Please design the rearmost cross member of our paper quadcopter. It joins the tail of the body to the two rear motors and carries part of the decoration.

From the centre line, 1 mm body plates cross it at 4.3 and 18 mm each side; their slots are plain and 1.0 mm wide. Motor-pocket plates cross at 43.3 and 52.5 mm, and theirs grip. All these slots open downward, from 13 to 22 mm above the floor. The member is pushed up into the body plates, and the pocket plates then come down on it.

An 8.5 mm can stands 47.9 mm out, 12 to 32 mm up, against the front face, with 0.33 N of lift. Its 65 mm propeller turns above, blades from 36 mm up. We build 3,000 craft a year for dry classrooms.

Every mating slot opens downward, so all eight slots here open upward and end at 22 mm. Those for the body plates narrow to 0.85 mm at the end and do the gripping. The four at the motors stay plain.

I use 1 mm card to suit the 1.0 mm slots, cut by laser. On edge, from 13 to 32 mm, it backs the motor can and leaves 4 mm under the blades. Full height runs to 60 mm each side, 7.5 mm past the last crossing, to keep card round the slot. Beyond that a 7 mm high bumper end reaches 79 mm. The propeller's tip reaches 80.4 mm, so the bumper does not shield it sideways.

The decoration is a tuft of grass cut through each half between the body and the motor. It stops 4.5 mm short of the first motor slot and leaves 3.5 mm of card along the lower edge.

The part in CadQuery (millimetres):

```python
"""Rear strip, drawn lying flat: x runs from the craft's centre line, y is the height above the floor, and z = 0 is the card's middle plane."""

import cadquery as cq

T = 1.0  # board, green on both faces
SLOT = T  # guides the board without drag
THROAT, THROAT_L, THROAT_RAMP = 0.85, 1.5, 0.5  # in one plate of each crossing the slot's end pinches the other by 0.15
LEAD_IN = 0.4  # chamfer at each slot's mouth
CORNER = 2.5
MOTOR_D = 8.5
POCKET_PINCH = 0.3  # on the can, between the two motor-pocket plates beside it, which bow round it: more than slots and board can stray
POCKET_X = MOTOR_D - POCKET_PINCH + T
SIDE_X = 52.5
REAR_POCKET_X = SIDE_X - POCKET_X
FRAME_LOW, FRAME_TOP = 13, 32
LAP = 22  # height at which crossing slots stop on each other
BUMPER_LOW = 25
SHOULDER = 7.5  # full height runs on so far past the last crossing
CROSS_BUMPER = 26.5
INNER_X, OUTER_X = 4.3, 18
WALL_XS = (-OUTER_X, -INNER_X, INNER_X, OUTER_X)
CROSS_GRASS = [
    [(28.7, 16.5), (31, 16.5), [(29.9, 20.3)], (27.4, 23.4), [(28.4, 20)]],
    [(30.2, 22.2), [(30.6, 26)], (28.3, 29.4), [(29, 26)]],
    [(32, 16.5), (34.6, 16.5), [(35.6, 22.4)], (40.3, 24.6), [(35, 25.3)], (31.3, 21.6), [(31.7, 19)]],
    [(42.1, 16.5), (44.3, 16.5), [(43.4, 19.7)], (41.3, 22.4), [(42, 19.5)]],
    [(45.3, 17.2), [(46.4, 19)], (46, 21.2), [(45.1, 19.2)]],
]


def outline(path):
    """A closed outline. (x, y) is a corner, and a list holds the middle point of an arc between two corners."""
    wire = cq.Workplane("XY").moveTo(*path[0])
    between = None
    for p in path[1:] + path[:1]:
        if isinstance(p, list):
            between = p[0]
        elif between:
            wire = wire.threePointArc(between, p)
            between = None
        else:
            wire = wire.lineTo(*p)
    return wire.close()


def slot(x, y, length, grips=True):
    """A slot that stops at x, y and opens upward, with a lead-in at its mouth and, if it grips, a throat at its end."""
    end = [(THROAT / 2, 0), (THROAT / 2, THROAT_L), (SLOT / 2, THROAT_L + THROAT_RAMP)] if grips else [(SLOT / 2, 0)]
    side = [*end, (SLOT / 2, length - LEAD_IN), (SLOT / 2 + LEAD_IN, length), (SLOT / 2 + LEAD_IN, length + 1)]
    points = [(x + u, y + v) for u, v in side] + [(x - u, y + v) for u, v in side[::-1]]
    return card(cq.Workplane("XY").polyline(points).close())


def card(profile):
    """A plate of one board's thickness, about its middle plane."""
    return profile.extrude(T / 2, both=True)


def half_strip(last, bumper):
    """One half of a frame strip, with its narrow bumper end beyond the last crossing."""
    shoulder, tip = last + SHOULDER, last + bumper
    strip = card(
        cq.Workplane("XY")
        .polyline([(0, FRAME_LOW), (shoulder, FRAME_LOW), (shoulder, BUMPER_LOW), (tip, BUMPER_LOW), (tip, FRAME_TOP), (0, FRAME_TOP)])
        .close()
    )
    for x, y, r in ((shoulder, FRAME_LOW, 2), (tip, BUMPER_LOW, CORNER), (tip, FRAME_TOP, 1)):
        strip = strip.edges("|Z").edges(cq.selectors.NearestToPointSelector((x, y, 0))).fillet(r)
    return strip


half = half_strip(SIDE_X, CROSS_BUMPER)
# the listed blades sit 6 mm nearer the body here, and the fifth is left out
for blade in CROSS_GRASS[:4]:
    half = half.cut(card(outline(blade)).translate((-6, 0, 0)))
for x in (INNER_X, OUTER_X, REAR_POCKET_X, SIDE_X):
    half = half.cut(slot(x, LAP, FRAME_TOP - LAP, grips=x in WALL_XS))

result = half.mirror("YZ", union=True)
```
